Design the shaft that carries a sander's belt drum between two bearings, with a toothed pulley overhung at the rear. Positions run rearward from the front bearing's inner side.

Both bearings are 6001 (12 x 28 x 8 mm): the front one spans -8 to 0, the rear one 116.5 to 124.5. The drum has a 14 mm bore, spans 7 to 111, and is held by two M6 set screws at 23 and 95. Behind the rear bearing come a spacer of 13 mm bore and then, from 155 to 176, a pulley with a 12.04 mm bore and a flat 5.05 mm from the axis. The rear bearing has to slide on from that end. Both end stacks are drawn tight by M5 screws with washers.

The sanding belt pulls 137 N at the drum's middle. Allow 150 N from the toothed belt at 165.5, and 1.6 N m at 2,400 rpm. 20,000 a year.

Bending stress is worst at the rear bearing: 150 N x 45 mm = 6.8 N m, which on a 12 mm section gives 40 MPa. C45 steel carries that easily, so fits and shoulders settle the shape.

The middle is 13.98 mm, a sliding fit in the drum, and its ends are the shoulders for both bearings, 116.5 mm apart. It is turned from bright bar, and the bearing seats are ground. Behind the rear seat the shaft drops to 11.97 mm, so the bearing slides freely until its last 8 mm.

Two flats, 10 mm long, take the set screws, so that their marks don't jam the drum when it is drawn off. The rear flat, 5 mm from the axis, drives the pulley.

Each end stops 0.5 mm short of the part it holds, so the washers clamp the stack and not the shaft. The M5 threads are 12 mm deep.

The part in CadQuery (millimetres):

```python
"""Drive shaft, along z toward the rear; the front bearing's inner side lies at z = 2."""

import cadquery as cq

shaft_d = 12
shoulder_d = 14
pulley_y = 157
pulley_width = 17
shaft_flat = 5
bearing_width = 8
belt_y = 61
bed_front = 2
bed_rear = 120
bed_t = 2.5
set_screw_z, set_flat, end_thread, end_hole = (-36, 36), 6, 12, 16
shaft_ends, shaft_shoulders = (bed_front - bearing_width + 0.5, pulley_y + pulley_width + 3.5), (bed_front, bed_rear - bed_t + 1)
journal_end, eased_d = shaft_shoulders[1] + bearing_width, shaft_d - 0.03  # the rear bearing slides along to its seat
shaft_flats = [*[(set_flat, belt_y + z - 5, belt_y + z + 5) for z in set_screw_z], (shaft_flat, pulley_y - 0.5, shaft_ends[1] + 1)]  # height, from, to

(start, end), (first, second), middle = shaft_ends, shaft_shoulders, shoulder_d - 0.02

# A half section of (diameter, z), revolved about z.
section = [
    (0, start + end_hole),
    (4.2, start + end_hole - 0.8),
    (4.2, start + end_thread),
    (5, start + end_thread),
    (5, start),
    (shaft_d - 1, start),
    (shaft_d, start + 0.5),
    (shaft_d, first),
    (middle, first),
    (middle, second),
    (shaft_d, second),
    (shaft_d, journal_end),
    (eased_d, journal_end),
    (eased_d, end - 0.5),
    (shaft_d - 1, end),
    (5, end),
    (5, end - end_thread),
    (4.2, end - end_thread),
    (4.2, end - end_hole + 0.8),
    (0, end - end_hole),
]
shaft = (
    cq.Workplane("XZ")
    .polyline([(d / 2, z) for d, z in section])
    .close()
    .revolve(360, (0, 0, 0), (0, 1, 0))
)

for height, z0, z1 in shaft_flats:
    shaft = shaft.cut(
        cq.Workplane("XZ")
        .moveTo(height, z0)
        .rect(shoulder_d - height, z1 - z0, centered=False)
        .extrude(9, both=True)
    )

result = shaft
```
